The roof of an indoor transformer cabinet keeps dripping water out and forms the upper side of the air outlets at front and rear. Datum: cabinet's middle, level with the side panels' top edges; x across, y front to back, z up, in mm.
- Side panels: outer faces at x ±252, 501 long in y. Each takes M6 screws from outside at y 0 and ±233, z -10.5.
- Front and rear covers have their outer faces at y ±252. Drips off the roof must fall outside them.
- The covers' baffles end at y ±214, z -53. Leave at least 40 between them and the roof, over the 450 between the panels' flanges.
- The cabinet may be no more than 600 x 600 in plan.
- It comes off by hand, with ordinary tools, before the core is hoisted out.
- No load but handling. 1,200 a year.

A shallow pan does all of this in one sheet: 1.5 mm DC01 steel, laser-cut, folded on four sides and powder-coated, with no dedicated tools.

It is 508 mm square. Half of that is the panel's 252 mm, 0.5 mm of play and the 1.5 mm sheet. At front and rear the lips therefore hang just outside the covers' faces, and drips fall clear.

The lips are 25 mm deep. That puts the side screws near mid-lip, 13 mm below the top, and leaves 48 mm between the front and rear lips and the baffles. A deeper lip would narrow the outlet.

The front and rear lips run the full 508 mm and cover the ends of the side lips, so each corner is closed but for a 0.5 mm seam below the folds and a 3.5 mm notch where they meet. The six screw holes are 7.5 mm for M6, which lets the lid settle on panels whose folds vary a little.

CAD program (CadQuery, mm):

```python
"""Lid. A shallow pan with its top on z = 0, 2.5 mm above the brief's datum; the front and rear lips close the corners."""

import cadquery as cq

HEIGHT = 940
LID_SIZE = 508
LID_LIP = 25
LID_SEAM = 0.5  # open seam at each corner
COVER_T = 1.5  # covers and lid
PANEL_R = 2  # inside radius of every fold
SCREW_CLEAR = 7.5  # takes up the scatter of the folds
LID_SCREW_PITCH, LID_SCREW_Z = 233, 927
LID_SCREWS = [(k * LID_SCREW_PITCH, LID_SCREW_Z) for k in (-1, 0, 1)]

half, fold = LID_SIZE / 2, COVER_T + PANEL_R
edge = half - COVER_T / 2


def bent(plane):
    """Top with a lip folded down at both ends, its section drawn on the given plane."""
    return (
        cq.Workplane(plane)
        .moveTo(-half, -LID_LIP)
        .lineTo(-half, -fold)
        .tangentArcPoint((fold, fold))
        .lineTo(half - fold, 0)
        .tangentArcPoint((fold, -fold))
        .lineTo(half, -LID_LIP)
        .lineTo(half - COVER_T, -LID_LIP)
        .lineTo(half - COVER_T, -fold)
        .tangentArcPoint((-PANEL_R, PANEL_R))
        .lineTo(-half + fold, -COVER_T)
        .tangentArcPoint((-PANEL_R, -PANEL_R))
        .lineTo(-half + COVER_T, -LID_LIP)
        .close()
        .extrude(half - fold, both=True)
    )


front_lips = (
    cq.Workplane("XY", origin=(0, 0, -LID_LIP))
    .rarray(1, 2 * edge, 1, 2)
    .rect(LID_SIZE, COVER_T)
    .extrude(LID_LIP - fold)
)
side_lips = (
    cq.Workplane("XY", origin=(0, 0, -LID_LIP))
    .rarray(2 * edge, 1, 2, 1)
    .rect(COVER_T, LID_SIZE - 2 * (COVER_T + LID_SEAM))
    .extrude(LID_LIP - fold)
)
screw_holes = (
    cq.Workplane("YZ")
    .pushPoints([(y, z - HEIGHT) for y, z in LID_SCREWS])
    .circle(SCREW_CLEAR / 2)
    .extrude(half, both=True)
)

result = bent("XZ").union(bent("YZ")).union(front_lips).union(side_lips).cut(screw_holes)
```
